- Job: carry torque from a hollow worm reducer to the track sprocket of a small mower, 150 N m at most, both ways, at 75 rpm.
- Datum: the inboard face of a 6205 bearing (25 x 52 x 15, inner ring 33.6 mm outside). Outboard is positive.
- Reducer: bore 25 mm with one 8 mm keyway, from -210 to -98. It has its own bearings and must not be loaded endways.
- Sprocket hub: bore 25 mm with two opposite 8 mm keyways, from +15 to +67. It has to be clamped against the bearing's inner ring, and come off with ordinary spanners. A hardened washer 13 x 35 x 5 lies between it and an M12 lock nut.
- The track pulls up to 2,000 N across the shaft at +51.
- A housing with a 46 mm bore surrounds the stretch between reducer and bearing.
- Mud and water reach the outboard end. Two per machine, 600 a year.

Only the bearing may locate this shaft endways. Between reducer and bearing the body is 30 mm thick, which gives the inner ring a shoulder. It stops 2 mm short of the reducer, where the 24.98 mm end floats on a key 100 long.

Outboard, the bearing seat is 0.01 mm over size. The sprocket's seat ends 1 mm inside the hub, so a nut on the M12 stud clamps hub and ring against the shoulder. The nut alone would slip into the hub's 25 mm bore; the 35 mm washer spans it.

At 150 N m the keys carry 12 kN at the shaft's surface. With 3 mm standing in the hub, that is 43 MPa on the long key and 54 on the sprocket's pair of 45 mm keys. Between those two keyways 17 mm is left. As round bar, that sees 155 MPa in shear and 135 in bending from the track's pull, 301 together. Bright C45 yields above 400. The 300 mm bar is turned, the keyways are milled, and zinc protects it.

CAD program (CadQuery, mm):

```python
"""Drive shaft. The sprocket's nut clamps it to the bearing; in the reducer it floats.

z runs outboard from the shaft's reducer end, and the bearing's inboard face lies at z = 209. The constants' x counts from the mower's middle, where that face is at 474."""

import cadquery as cq

BEARING_6205 = (25, 52, 15, 33.6)
PRESS = 0.02
SPROCKET_HUB_L = 52
SEAT_X = 474
REDUCER_X = 320
REDUCER_HUB = 112
SHAFT_D = 25
SHAFT_SLIP = 24.98
SHAFT_BODY = 30
SHAFT_IN = REDUCER_X - REDUCER_HUB / 2 + 1
STUD_L = 25
SHAFT_END = SEAT_X + BEARING_6205[2] + SPROCKET_HUB_L
KEY_W = 8
KEY_H = 7
KEY_SINK = 4
REDUCER_KEY, SPROCKET_KEY = (100, REDUCER_X + 1), (45, SHAFT_END - SPROCKET_HUB_L / 2)  # length, and x of the middle; the sprocket has two, opposite


def step(diameter, z, length):
    """A turned step of the shaft, from z up."""
    return cq.Workplane("XY", origin=(0, 0, z)).circle(diameter / 2).extrude(length)


edge = 0.5
inner, seat = REDUCER_HUB + 1, SEAT_X - SHAFT_IN
shoulder = seat + BEARING_6205[2]
stud = shoulder + SPROCKET_HUB_L - 1

shaft = (
    step(SHAFT_SLIP, 0, inner).faces("<Z").chamfer(edge)
    .union(step(SHAFT_BODY, inner, seat - inner).faces("<Z or >Z").chamfer(edge))
    .union(step(SHAFT_D + PRESS / 2, seat, BEARING_6205[2]))
    .union(step(SHAFT_SLIP, shoulder, SPROCKET_HUB_L - 1).faces(">Z").chamfer(edge))
    .union(step(12, stud, STUD_L).faces(">Z").chamfer(edge))  # M12
)

for (length, x), way in ((REDUCER_KEY, 1), (SPROCKET_KEY, 1), (SPROCKET_KEY, -1)):
    keyway = (
        cq.Workplane("YZ", origin=(way * (SHAFT_D / 2 - KEY_SINK), 0, x - SHAFT_IN))
        .slot2D(length + 0.2, KEY_W, 90)
        .extrude(way * KEY_H)
    )
    shaft = shaft.cut(keyway)

result = shaft
```
